The robot's rubber contact edge needs a firm back all round the foot of the chassis. Your piece backs one half of it; the halves meet at the middle of the long sides.

Datum is the middle of the mild steel floor plate, at its upper face. The plate is 884 × 634 mm, 8 mm thick, with 97 mm corner radii. The edge's carrier bears on a face 445 mm out at the ends and 320 mm out at the sides. The edge spans 3 to 25 mm below the datum. Skirt covers begin 0.5 mm above it.

The carrier's M3 screws lie 14 mm below the datum: 50 and 220 mm from the middle on both long sides, and at 0 and ±180 mm across the end. A 4 mm lead enters through the end at the same height, 95 mm to the left of the middle as seen from outside. A bump presses with up to 600 N. Two per robot, 80 a year.

The face must lie 3 mm outside the plate's edge all the way round, so a 3 mm strip bent to the plate's outline fits by itself. I bend 25 × 3 flat bar in S235 round two corners of 97 mm inside radius and weld it to the plate. Cutting such a band from plate would waste nearly all of it.

The bar's top is flush with the floor plate, and it hangs to 25 mm below, so the contact edge is backed over its full height. It starts 0.5 mm from the middle, which leaves a 1 mm gap between the halves.

A 600 N bump spread over 100 mm acts 6 mm below the plate's underside: 3,600 N mm / 150 mm³ = 24 MPa. Seven M3 threads go straight through the bar, six turns each. The lead passes through an 8 mm hole. One shape serves both ends, turned half round.

The part in build123d (millimetres):

```python
"""Bumper rail. Half of the band round the floor plate that backs the contact edge over its whole height.

z = 0 is the ground; the datum, the floor plate's upper face, lies at z = 58."""

from build123d import *

PITCH = {2.5: 0.45, 3: 0.5, 4: 0.7, 5: 0.8, 6: 1, 8: 1.25, 12: 1.75}
SKIRT_X = 445
SKIRT_Y = 320
SKIRT_R = 100
COVER = 3
FLOOR_Z = 50
PLATE = 8
FLOOR_TOP = FLOOR_Z + PLATE
BUMPER_Z = (33, 55)
RAIL_H = 25
RAIL_SCREWS_X, RAIL_SCREWS_Y, RAIL_SCREW_Z, RAIL_LEAD = (50, 220), (-180, 0, 180), sum(BUMPER_Z) / 2, 8
BUMPER_HOLE = (410, -95)
HIGH = (Align.CENTER, Align.CENTER, Align.MAX)


def outline(points, plane=Plane.XY):
    """A closed sketch through points; a third number rounds that corner, or chamfers it if negative."""
    if sum(a[0] * b[1] - b[0] * a[1] for a, b in zip(points, [*points[1:], points[0]])) < 0:
        points = points[::-1]
    with BuildSketch(plane) as sketch:
        Polygon(*[p[:2] for p in points], align=None)
        for x, y, size in (p for p in points if len(p) == 3 and p[2]):
            corner = sketch.vertices().sort_by_distance((x, y, 0))[0]
            fillet(corner, size) if size > 0 else chamfer(corner, -size)
    return sketch.sketch


def bent(path, t, plane=Plane.XY):
    """The section of a sheet of thickness t along its middle line; a corner's third number is its inside radius."""
    ways = [(Vector(*b[:2]) - Vector(*a[:2])).normalized() for a, b in zip(path, path[1:])]
    sides = [], []
    for k, p in enumerate(path):
        before, after = ways[max(k - 1, 0)], ways[min(k, len(ways) - 1)]
        mitre = Vector(-(before + after).Y, (before + after).X) / (1 + before.dot(after)) * t / 2
        for side, sign in zip(sides, (1, -1)):
            inside = before.cross(after).Z * sign > 0
            side.append((p[0] + sign * mitre.X, p[1] + sign * mitre.Y, p[2] + t * (not inside) if len(p) == 3 else 0))
    return outline(sides[0] + sides[1][::-1], plane)


def facing(point, way):
    """A place on a face whose z looks out along way."""
    return Plane(origin=point, z_dir=way).location


def drill(places, d, depth, above=0):
    with Locations(*[at * Pos(0, 0, above) for at in places]):
        Cylinder(d / 2, depth + above, align=HIGH, mode=Mode.SUBTRACT)


def tap(places, d, depth, blind=False, above=0):
    """Threads at their major diameter; a blind one is drilled three pitches deeper."""
    drill(places, d, depth, above)
    if blind:
        drill(places, d - PITCH[d], depth + 3 * PITCH[d])


def on_front(points, y, way=-1):
    return [facing((x, y, z), (0, way, 0)) for x, z in points]


def on_side(points, x, way=1):
    return [facing((x, y, z), (way, 0, 0)) for y, z in points]


def rail_screws(out):
    """From outside, through the contact edge's carrier into the rail."""
    sides = [place for side in (-1, 1) for place in on_front([(x, RAIL_SCREW_Z) for x in RAIL_SCREWS_X], side * (SKIRT_Y + out), side)]
    return sides + on_side([(y, RAIL_SCREW_Z) for y in RAIL_SCREWS_Y], SKIRT_X + out)


def rail_lead_hole(out=0):
    return on_side([(BUMPER_HOLE[1], RAIL_SCREW_Z)], SKIRT_X + out)


def rail_path():
    x, y = SKIRT_X - COVER / 2, SKIRT_Y - COVER / 2
    return [(0.5, -y), (x, -y, SKIRT_R - COVER), (x, y, SKIRT_R - COVER), (0.5, y)]


with BuildPart() as rail:
    extrude(bent(rail_path(), COVER, Plane.XY.offset(FLOOR_TOP - RAIL_H)), RAIL_H)
    tap(rail_screws(0), 3, COVER)
    drill(rail_lead_hole(), RAIL_LEAD, COVER)

result = rail.part
```
